Turning the key of a four-drawer cabinet lifts this bar 14 mm, and the bar lifts three interlock bars stacked behind it. Heights are from the floor, offsets from the bar's centre line. It slides on 8 mm bushes at 233, 441, 546, 754, 859, 1067 and 1172, needs 3 mm of overtravel, and must come to rest on them. It lies in a 6.1 mm gap between interlock bars and drawers. Their 6.6 mm pins pass through it 3.5 mm either side of centre: lift pins at 184, 497 and 810, stop pins at 473, 786 and 1099, free to rise 17 mm alone. The lowest lift pin must rest on it. It carries a riveted stop pin, 3.5 mm tail, at 160, 3.5 forward, which takes 200 N forwards or back. The lock's axis is at 1337, 27 mm inward of the interlock bars; its 6 mm crank pin circles at 10 mm radius, pushing up with 100 N if forced, for locks of either hand. A spring pulls the foot down. 20,000 a year.

A flat strip with a folded head does the whole job: 3 mm thick and 25 wide, stamped and zinc plated.

Seven slots, 25 x 9 mm, give 17 mm of lift; at rest their upper ends sit on the bushes. Four windows 16 mm wide let the pins through. The lowest is shorter, and its sill carries the lift pin at 184, so the stack rises with the bar.

That window also sets the steel. The 200 N tug passes through two strips, 4.5 x 3 mm and 26 long, which bend at 100 x 13 / 10.1 = 130 MPa. With the pull from the overall bending it comes to about 155. The pin's reach adds a twist, to be tested; S355 leaves 200 MPa for it, S235 only 80.

S355 folded along its grain wants a generous bend, so the head has an inside radius of 9 mm. It is 42 mm long, and its flat part covers the crank pin's full sweep to both sides. Its underside rests 1 mm below the lock's axis, so the pin, 13 above at the top, gives 14 mm. A 4 mm eye at the foot takes the spring.

CAD program (FreeCAD, mm):

```python
"""Lock bar. The crank lifts it by its head. It covers the stack, whose pins pass through its windows; the lowest lift pin stands on
its window's sill, and the stop pin of the lowest drawer is its own"""

import math

import FreeCAD as App
import Part
from FreeCAD import Vector

HEIGHT = 1357
TOP_H = 40
PLINTH_H = 62
BAR_T = 3
PLAY = 0.2
COUNT = 4
PITCH = 313
GAP = 3
DRAWERS = range(1, COUNT + 1)
LEVELS = [PLINTH_H + GAP + PITCH * (COUNT - k) for k in DRAWERS]
LOCK_Z = HEIGHT - TOP_H / 2
BAR_W = 25
BAR_FOOT = 135
HEAD_L = 42
LIFT = 14
OVERLIFT = 3
HEAD_R = 9  # inside radius at the lock bar's head, which is folded along the grain of its S355
PIN_OFFSET = 3.5
UNDER_GAP = 2
WINDOW_W = 16
CRANK_R = 10
PIN_D = 6
TAIL_D = 3.5
ROOT_D = 6.6
BUSH_D = 8
BUSH_Z = 168
GUIDE_PLAY = 0.5
EYE_D = 4
EYE_Z = BAR_FOOT + 6.5
RAMP_Z = 100
RAMP_H = 30
BAR_TOP = LOCK_Z + CRANK_R + PIN_D / 2 + BAR_T - LIFT
STOP_PIN_Z, LIFT_PIN_Z = RAMP_Z - UNDER_GAP - PIN_D / 2, RAMP_Z + RAMP_H + PIN_D / 2 - LIFT
STACK_Z = (STOP_PIN_Z + LIFT_PIN_Z + PITCH) / 2
SLOT_DROP = (LIFT + OVERLIFT) / 2
SLOT_SPAN = 2 * (STACK_Z + SLOT_DROP - BUSH_Z)
GUIDE_ZS = [LEVELS[0] + BUSH_Z, *[z + BUSH_Z + up for z in LEVELS[1:] for up in (SLOT_SPAN, 0)]]

top, rest = LIFT_PIN_Z + LIFT + OVERLIFT + PIN_D, LIFT_PIN_Z - ROOT_D / 2
bend = HEAD_R + BAR_T


def corner_edges(shape):
    """Edges that run through the sheet's thickness"""
    return [e for e in shape.Edges if abs(e.Length - BAR_T) < 1e-6]


def bar_point(x, z):
    return Vector(x, -BAR_W / 2, z)


def bend_middle(radius):
    d = radius * math.sqrt(0.5)
    return bar_point(-bend + d, BAR_TOP - bend + d)


def guide_slot(z):
    """Upright slot through the bar, centred at height z"""
    r = BUSH_D / 2 + GUIDE_PLAY
    h = (BUSH_D + LIFT + OVERLIFT) / 2 - r
    a, b = Vector(-BAR_T, -r, z - h), Vector(-BAR_T, r, z - h)
    c, d = Vector(-BAR_T, r, z + h), Vector(-BAR_T, -r, z + h)
    outline = Part.Wire([
        Part.Arc(a, Vector(-BAR_T, 0, z - h - r), b).toShape(),
        Part.LineSegment(b, c).toShape(),
        Part.Arc(c, Vector(-BAR_T, 0, z + h + r), d).toShape(),
        Part.LineSegment(d, a).toShape(),
    ])
    return Part.Face(outline).extrude(Vector(BAR_T, 0, 0))


p1 = bar_point(0, BAR_FOOT)
p2 = bar_point(0, BAR_TOP - bend)
p3 = bar_point(-bend, BAR_TOP)
p4 = bar_point(-HEAD_L, BAR_TOP)
p5 = bar_point(-HEAD_L, BAR_TOP - BAR_T)
p6 = bar_point(-bend, BAR_TOP - BAR_T)
p7 = bar_point(-BAR_T, BAR_TOP - bend)
p8 = bar_point(-BAR_T, BAR_FOOT)
profile = Part.Wire([
    Part.LineSegment(p1, p2).toShape(),
    Part.Arc(p2, bend_middle(bend), p3).toShape(),
    Part.LineSegment(p3, p4).toShape(),
    Part.LineSegment(p4, p5).toShape(),
    Part.LineSegment(p5, p6).toShape(),
    Part.Arc(p6, bend_middle(HEAD_R), p7).toShape(),
    Part.LineSegment(p7, p8).toShape(),
    Part.LineSegment(p8, p1).toShape(),
])
bar = Part.Face(profile).extrude(Vector(0, BAR_W, 0))
bar = bar.makeFillet(BAR_T / 2, corner_edges(bar))

bar = bar.cut([guide_slot(z - SLOT_DROP) for z in GUIDE_ZS])

for z in LEVELS:
    window_h = top - (rest if z == LEVELS[-1] else STOP_PIN_Z - PIN_D)
    window = Part.makeBox(BAR_T, WINDOW_W, window_h, Vector(-BAR_T, -WINDOW_W / 2, z + top - window_h))
    window = window.makeFillet(PIN_D / 2, corner_edges(window))
    bar = bar.cut(window)

pin_hole = Part.makeCylinder(
    (TAIL_D + PLAY) / 2, BAR_T, Vector(-BAR_T, -PIN_OFFSET, LEVELS[-1] + STOP_PIN_Z), Vector(1, 0, 0)
)
eye = Part.makeCylinder(EYE_D / 2, BAR_T, Vector(-BAR_T, 0, EYE_Z), Vector(1, 0, 0))

result = bar.cut(pin_hole).cut(eye)
Part.show(result)
```
